This part holds a motor and a rotor shaft at the right distance for a module 0.4 gear pair in a small quadcopter. The origin is on the rotor axis, at the level of three bosses 17.2 mm out at 0 and ±128 degrees, which take 2 mm screws. Two ball bearings, 3 x 6 x 2.5 mm, have their outer faces at z = -5 and z = 19.3. The motor is 16 mm across, stands at x = -15.6 with its face at z = -4.4, and has a 6 mm pilot, M1.6 holes at y = ±5, a 1.5 mm locating hole 5.5 mm toward the shaft, and air holes. Centres must stay within 0.125 mm. The rotor lifts with 2.1 N and its torque reaches 44 mN m; the motor gives off 3 W. Make 200,000 a year.

The centre distance rules the design. One mould core forms both the motor's socket and the bearing tube's bore, so no joint lies between them. Glass-filled nylon keeps its stiffness beside a warm motor.

The bearing seats are 6.04 mm with twelve small ribs that leave 5.91 mm. They crush as the bearing goes in and take up the moulding's tolerance. Between the seats the bore is narrower, which gives each bearing a shoulder; the lower one takes the lift. The lower seat comes from the other mould half, within 0.12 mm of position from the 6.06 mm pilot hole.

Spokes 1.3 mm thick, and 5.5 mm high at the tube, join it to a 26 mm ring with three ears and to the socket.

The socket's floor is 1 mm thick, with two air holes and a pip that clocks the motor to its screws. A gap 12 mm wide in its wall bares the can to the air.

The model, in FreeCAD:

```python
"""Carrier."""

import math
import FreeCAD as App
import Part
from FreeCAD import Vector

DRAFT = 0.6
CLEAR_D = 2.2
LEAD_IN = 0.3
MODULE = 0.4
PINION_TEETH = 10
GEAR_TEETH = 68
CENTRES = MODULE * (PINION_TEETH + GEAR_TEETH) / 2
MOTOR_D = 16
MOTOR_PILOT_D = 6
MOTOR_SCREW_Y = 5
MOTOR_VENT_D, MOTOR_VENT, MOTOR_KEY_D, MOTOR_KEY_X = 2.4, (-4.2, 3), 1.5, 5.5
BEARING_D = 6
BEARING_W = 2.5
SEAT_RIBS = 12
SEAT_CRUSH = 0.09
CARRIER_Z, TUBE_D, TUBE_BOTTOM, TUBE_TOP = 104, 8.4, 99, 123.3
SOCKET_D, SOCKET_BOTTOM, SOCKET_FLOOR, SOCKET_SILL, SOCKET_GAP = 18, 98.6, 1, 101, 12
CARRIER_SCREW_R, CARRIER_SCREW_ANGLES = 17.2, (0, 128, -128)
CARRIER_RING_D, CARRIER_RING_H, CARRIER_RIB, SPOKE_ANGLES = 26, 3, 1.3, (*CARRIER_SCREW_ANGLES, 64, -64, 180)
EAR_T, SPOKE_H = 2, 5.5
PILOT_PLAY = 0.06


def tan(degrees):
    return math.tan(math.radians(degrees))


def polar(r, degrees):
    return r * math.cos(math.radians(degrees)), r * math.sin(math.radians(degrees))


def across(x, y):
    """A point on either side of the x axis."""
    return [(x, y), (x, -y)]


def copies(places, *shapes):
    return [shape.translated(Vector(x, y, 0)) for x, y in places for shape in shapes]


def turned(shape, angle):
    return shape.rotated(Vector(0, 0, 0), Vector(0, 0, 1), angle)


def peg(d, z0, z1, draft=DRAFT):
    """A round boss or core pin, d across at z0, that narrows toward z1."""
    h, base, way = abs(z1 - z0), Vector(0, 0, z0), Vector(0, 0, z1 - z0)
    if draft:
        return Part.makeCone(d / 2, d / 2 - h * tan(draft), h, base, way)
    return Part.makeCylinder(d / 2, h, base, way)


def outline(x0, x1, half, corner, z):
    """A rectangle along x at height z, with round corners if corner is not 0."""
    if not corner:
        points = [Vector(x0, -half, z), Vector(x1, -half, z), Vector(x1, half, z), Vector(x0, half, z)]
        return Part.makePolygon(points + points[:1])
    xa, xb, y = x0 + corner, x1 - corner, half - corner
    arcs = [
        Part.makeCircle(corner, Vector(cx, cy, z), Vector(0, 0, 1), start, start + 90)
        for cx, cy, start in ((xb, y, 0), (xa, y, 90), (xa, -y, 180), (xb, -y, 270))
    ]
    edges = []
    for i, arc in enumerate(arcs):
        before = arcs[i - 1]
        line = Part.LineSegment(before.valueAt(before.LastParameter), arc.valueAt(arc.FirstParameter))
        edges += [line.toShape(), arc]
    return Part.Wire(edges)


def tablet(x0, x1, half, corner, z0, z1, draft=DRAFT):
    """A rib or pocket along x with round corners; it has these sizes at z0, and narrows toward z1."""
    e = abs(z1 - z0) * tan(draft)
    start = outline(x0, x1, half, corner, z0)
    end = outline(x0 + e, x1 - e, half - e, corner and corner - e, z1)
    return Part.makeLoft([start, end], True, True)


def slab(x0, x1, y0, y1, z0, z1, draft=DRAFT):
    """The same with square corners."""
    return tablet(x0, x1, (y1 - y0) / 2, 0, z0, z1, draft).translated(Vector(0, (y0 + y1) / 2, 0))


CARRIER_SCREWS = [polar(CARRIER_SCREW_R, angle) for angle in CARRIER_SCREW_ANGLES]


def socket_gap():
    """Bares the motor to the air on the side away from the rotor shaft."""
    return slab(-CENTRES - SOCKET_D / 2 - 1, -CENTRES - MOTOR_D / 4, -SOCKET_GAP / 2, SOCKET_GAP / 2, SOCKET_SILL - CARRIER_Z, CARRIER_RING_H + 1, -3)


# bearing tube and motor socket on a spoked ring, whose ears lie on z = 0
low, high = TUBE_BOTTOM - CARRIER_Z, TUBE_TOP - CARRIER_Z
floor, rim = SOCKET_BOTTOM - CARRIER_Z, CARRIER_RING_H
spoke = slab(TUBE_D / 2 - 0.8, CARRIER_RING_D / 2 - 0.7, -CARRIER_RIB / 2, CARRIER_RIB / 2, 0, SPOKE_H + 1)
x0, x1 = TUBE_D / 2 - 2, CARRIER_RING_D / 2 + 1
slope = [
    Vector(x0, -CARRIER_RIB, SPOKE_H - (x0 - TUBE_D / 2) * tan(21)),
    Vector(x1, -CARRIER_RIB, SPOKE_H - (x1 - TUBE_D / 2) * tan(21)),
    Vector(x1, -CARRIER_RIB, SPOKE_H + 3),
    Vector(x0, -CARRIER_RIB, SPOKE_H + 3),
]
spoke = spoke.cut(Part.Face(Part.makePolygon(slope + slope[:1])).extrude(Vector(0, 2 * CARRIER_RIB, 0)))

tube = peg(TUBE_D + 0.4, 0, high)
parts = [peg(TUBE_D + 0.4, 0, low)]
parts.append(peg(CARRIER_RING_D, 0, CARRIER_RING_H).cut(peg(CARRIER_RING_D - 2 * CARRIER_RIB - 0.2, -1, CARRIER_RING_H + 1, -DRAFT)))
for angle in CARRIER_SCREW_ANGLES:
    parts.append(turned(tablet(CARRIER_RING_D / 2 - 1, CARRIER_SCREW_R + 2.5, 2.6, 2.3, 0, EAR_T), angle))
for angle in SPOKE_ANGLES:
    parts.append(turned(spoke, angle))
motor = [(-CENTRES, 0)]
parts += copies(motor, peg(SOCKET_D + 0.2, 0, rim), peg(SOCKET_D + 0.2, 0, floor, 1))
carrier = tube.multiFuse(parts).removeSplitter()

seat = floor + SOCKET_FLOOR
cuts = [peg(MOTOR_D + 0.2, seat, SPOKE_H + 1, -0.5), peg(MOTOR_D + 0.2, rim - 0.6, SPOKE_H + 1, -30)]
cuts += [peg(MOTOR_PILOT_D + PILOT_PLAY, floor - 1, 0, 0), peg(MOTOR_PILOT_D + 2 * LEAD_IN, seat, seat - LEAD_IN, 45)]
cuts += copies(across(0, MOTOR_SCREW_Y), peg(1.8, floor - 1, 0, 0)) + copies(across(*MOTOR_VENT), peg(MOTOR_VENT_D, floor - 1, 0, 0))
for tool in copies(motor, *cuts):
    carrier = carrier.cut(tool)
key = peg(MOTOR_KEY_D - 0.1, seat, seat + 0.8, 15)
carrier = carrier.fuse(key.translated(Vector(MOTOR_KEY_X - CENTRES, 0, 0))).removeSplitter()  # clocks the motor to its screws
carrier = carrier.cut(socket_gap())
carrier = carrier.cut(peg(5.1, low, high, -0.5))
for z, way in ((low, 1), (high, -1)):
    ribs = copies([polar((BEARING_D - SEAT_CRUSH) / 2 + 0.5, (k + 0.5) * 360 / SEAT_RIBS) for k in range(SEAT_RIBS)], peg(1, z, z + way * BEARING_W, 0))
    carrier = carrier.cut(peg(BEARING_D + 0.04, z, z + way * BEARING_W, 0).cut(ribs))  # seat of an MR63, with crush ribs
    carrier = carrier.cut(peg(BEARING_D + 0.6, z, z + way * 0.4, 45))
for hole in copies(CARRIER_SCREWS, peg(CLEAR_D, -1, EAR_T + 1, 0)):
    carrier = carrier.cut(hole)

result = carrier.removeSplitter()
Part.show(result)
```
